The electronics cabinet of a mobile robot needs a wall toward the open bay where a lift moves. It keeps fingers and dust out and carries no load beyond a light liner bonded to it.

It closes a frame between a base plate, 377.5 mm above the floor, and a deck whose underside is at 1052.3 mm. The side covers leave 596.2 mm between them. Behind each side edge stands a box-section post, 50.8 mm wide with a 4.76 mm wall.

Cables pass at two places, seen from the bay: a 32 mm round grommet 60 mm left of the middle at 600 mm high, and a 52 × 24 mm oblong one, its corners rounded to 8 mm, 190 mm left at 404 mm. We build 60 a year.

With no load to carry, a flat sheet will do: 1.9 mm 5052-H32, laser-cut and painted, with no bends.

It measures 594.2 × 672.8 mm, which leaves 1 mm all round. A gap of 0.25 mm at each side cover would be too tight: two coats of paint take about 0.15 mm, and a welded frame this wide can be 1 mm out, which takes another 0.5 mm at each side. Of the 1 mm, 0.35 mm is then left. The frame's error also shifts each post's threads by 0.5 mm, where a 4.5 mm hole gives only 0.25, so the six screw holes are 5.5 mm and give 0.75. The posts back the gaps at the sides, but nothing closes those at base plate and deck: once the wall is in, a bead of sealant keeps dust out there. It is laid from inside the cabinet, between the sheet and the frame's foot and head, before the electronics go in.

Six M4 screws hold it, three into each post, 174 mm apart in height. The posts' 4.76 mm walls can be tapped directly, so no nuts are needed inside a closed section. The screws stand 260 mm from the middle, well within the posts' width.

Both cable openings are cut to their grommets, which keep the sheet's edge off the cables. The lower one leaves 13.5 mm of sheet beneath it.

The model, in CadQuery:

```python
"""Front wall, drawn flat: x from its middle, y upward from the floor, z toward the bay."""

import cadquery as cq

SKIN = 1.9
PLATE, THICK_PLATE = 9.53, 12.7
GAP = 1  # all round the sheet, for paint and the errors of the welded frame
SCREW_HOLE = 5.5  # for M4, as the posts' threads can be 0.5 out of place

HALF_W = 300
SHELL_Z = 368
BAY_Z = SHELL_Z + PLATE
PORT_D = 32
DECK_TOP = 1065
DECK_Z = DECK_TOP - THICK_PLATE
FRAME_MID = (BAY_Z + DECK_Z) / 2
PANEL_ROWS = (-174, 0, 174)  # screws, from the middle of the posts
WALL_SCREW_X = 260
WALL_PORT = (-60, 600)  # middle of the round cable hole
CHAIN_X, CHAIN_PORT_Z, CHAIN_PORT = -190, 404, (52, 24)  # oblong cable hole: its middle, and its width and height
PANEL_ZS = [FRAME_MID + row for row in PANEL_ROWS]


def make_front_wall():
    chain_port = (
        cq.Workplane("XY", origin=(CHAIN_X, CHAIN_PORT_Z, 0))
        .rect(*CHAIN_PORT)
        .extrude(SKIN)
        .edges("|Z")
        .fillet(8)
    )
    return (
        cq.Workplane("XY", origin=(0, FRAME_MID, 0))
        .box(2 * (HALF_W - SKIN - GAP), DECK_Z - BAY_Z - 2 * GAP, SKIN, centered=(True, True, False))
        .faces(">Z")
        .workplane(origin=(0, 0, 0))
        .pushPoints([(x, y) for x in (-WALL_SCREW_X, WALL_SCREW_X) for y in PANEL_ZS])
        .hole(SCREW_HOLE)
        .pushPoints([WALL_PORT])
        .hole(PORT_D)
        .cut(chain_port)
    )


result = make_front_wall()
```
